Rear cap over the angle sensor and plugs of a robot motor; two leads leave through it.

- Datum: rear face of the end shield; angles seen from the rear.
- Shield: opening 54 mm across; M3 threads at radius 36.5, at 35° and every 90°.
- In the way: screw heads 5.5 mm across at radius 37.5, on the diagonals.
- Flat rubber gasket, 55 to 61.5 mm across and 1.5 thick, to be squeezed by a fifth.
- Inside: the shaft's end stands 2.5 mm behind the face, and loops of wire lie round it.
- Grommets for a 1.5 mm panel: a 10 mm hole at radius 14, 186°, and an 8 mm hole at radius 15, −6°. Each takes up to 6.5 mm inside with its cable tie.
- Height behind the face: at most 20 mm.
- 4,000 a year, in a warm place under the robot's cover.

Nothing here needs a machined fit, so I want a cap that is finished as it leaves the die. It is die cast in A380 with 3° of draft on walls and holes, then tumbled.

The top is 1.5 mm thick because the grommets ask for it; the side wall is about 2.3. A lip 53.7 mm across drops into the shield's 54 mm opening and centres the cap well enough for a flat gasket. The flange above covers the gasket's full 61.5 mm.

Four ears reach out to the screws. They are 7 mm wide, which just passes the neighbouring screw heads, with about 0.3 mm between. Under each ear a foot 1.2 mm high stands on the shield, so the screws cannot crush the 1.5 mm gasket by more than the fifth asked for. The cap ends 14.5 mm behind the shield and leaves 13 mm inside for wires and ties.

CAD program (FreeCAD, mm):

```python
"""Sensor cover. Its z = 0 is the flange's underside, 1.2 behind the shield's rear face, and z runs to the rear; the names in _Z count from the motor's mounting face."""

import math
import FreeCAD as App
import Part
from FreeCAD import Vector

LENGTH = 229
M3_CLEAR = 3.4
DIAGONALS = (45, 135, 225, 315)
TIP_Z = -34.5
REAR_Z = 175
SHIELD_T = 5
DISH_D = 54
SHIELD_END_Z = REAR_Z + SHIELD_T
COVER_SCREW_R, COVER_SCREW_ANGLES = 36.5, [a - 10 for a in DIAGONALS]  # 10 degrees off the diagonals, to pass the screw heads there
COVER_FOOT_H = 1.2
COVER_Z = SHIELD_END_Z + COVER_FOOT_H
END_Z = TIP_Z + LENGTH
COVER_FLANGE_D, COVER_FLANGE_T, COVER_EAR_W, COVER_EAR_T = 61.5, 2.5, 7, 4.3
COVER_LIP_L, COVER_TOP_T, COVER_WALL, COVER_DRAFT = 3, 1.5, 2, 3
POWER_LEAD = dict(r=14, angle=186, hole=10)
SIGNAL_LEAD = dict(r=15, angle=-6, hole=8)


def polar(r, degrees):
    return r * math.cos(math.radians(degrees)), r * math.sin(math.radians(degrees))


def inset(h):
    """How far a drafted wall leans in over this height."""
    return abs(h) * math.tan(math.radians(COVER_DRAFT))


def disc(d, z, h, x=0, y=0):
    """A drafted disc, d wide at z, that narrows towards z + h."""
    return Part.makeCone(d / 2, d / 2 - inset(h), abs(h), Vector(x, y, z), Vector(0, 0, math.copysign(1, h)))


def slot(x1, x2, r, z):
    """The outline of a slot along x, with its end centres at x1 and x2."""
    up = Vector(0, 0, 1)
    return Part.Wire([
        Part.makeLine(Vector(x1, -r, z), Vector(x2, -r, z)),
        Part.makeCircle(r, Vector(x2, 0, z), up, -90, 90),
        Part.makeLine(Vector(x2, r, z), Vector(x1, r, z)),
        Part.makeCircle(r, Vector(x1, 0, z), up, 90, 270),
    ])


def rims(part, z, d):
    """The circular edges at this height that are no wider than d."""
    return [e for e in part.Edges
            if type(e.Curve) is Part.Circle and abs(e.Curve.Center.z - z) < 0.01 and e.Curve.Radius < d / 2 + 0.01]


COVER_H = END_Z - COVER_Z

lip, bore = DISH_D - 0.3, DISH_D - 2 * COVER_WALL
cover = disc(COVER_FLANGE_D, 0, COVER_FLANGE_T)
cover = cover.fuse(disc(DISH_D, COVER_FLANGE_T, COVER_H - COVER_FLANGE_T)).removeSplitter()
cover = cover.makeFillet(2.5, rims(cover, COVER_H, DISH_D))
cover = cover.makeFillet(0.8, rims(cover, COVER_FLANGE_T, DISH_D))
cover = cover.fuse(disc(lip, 0, -COVER_LIP_L)).removeSplitter()
cover = cover.makeFillet(0.5, rims(cover, 0, lip))

ear = Part.makeLoft([
    slot(bore / 2, COVER_SCREW_R, COVER_EAR_W / 2, 0),
    slot(bore / 2, COVER_SCREW_R, COVER_EAR_W / 2 - inset(COVER_EAR_T), COVER_EAR_T),
], True, True)
ears = [ear.rotated(Vector(0, 0, 0), Vector(0, 0, 1), a) for a in COVER_SCREW_ANGLES]
cover = cover.multiFuse(ears).removeSplitter()

cover = cover.cut(disc(bore, -COVER_LIP_L, COVER_LIP_L + COVER_H - COVER_TOP_T))
cover = cover.makeFillet(1, rims(cover, COVER_H - COVER_TOP_T, bore))

for angle in COVER_SCREW_ANGLES:
    x, y = polar(COVER_SCREW_R, angle)
    cover = cover.fuse(disc(COVER_EAR_W - 0.2, 0, -COVER_FOOT_H, x, y))
    cover = cover.cut(disc(M3_CLEAR + 0.6, -COVER_FOOT_H, COVER_FOOT_H + COVER_EAR_T, x, y))
for lead in (POWER_LEAD, SIGNAL_LEAD):
    cover = cover.cut(disc(lead["hole"] + 0.16, COVER_H - COVER_TOP_T, COVER_TOP_T, *polar(lead["r"], lead["angle"])))

result = cover.removeSplitter()
Part.show(result)
```
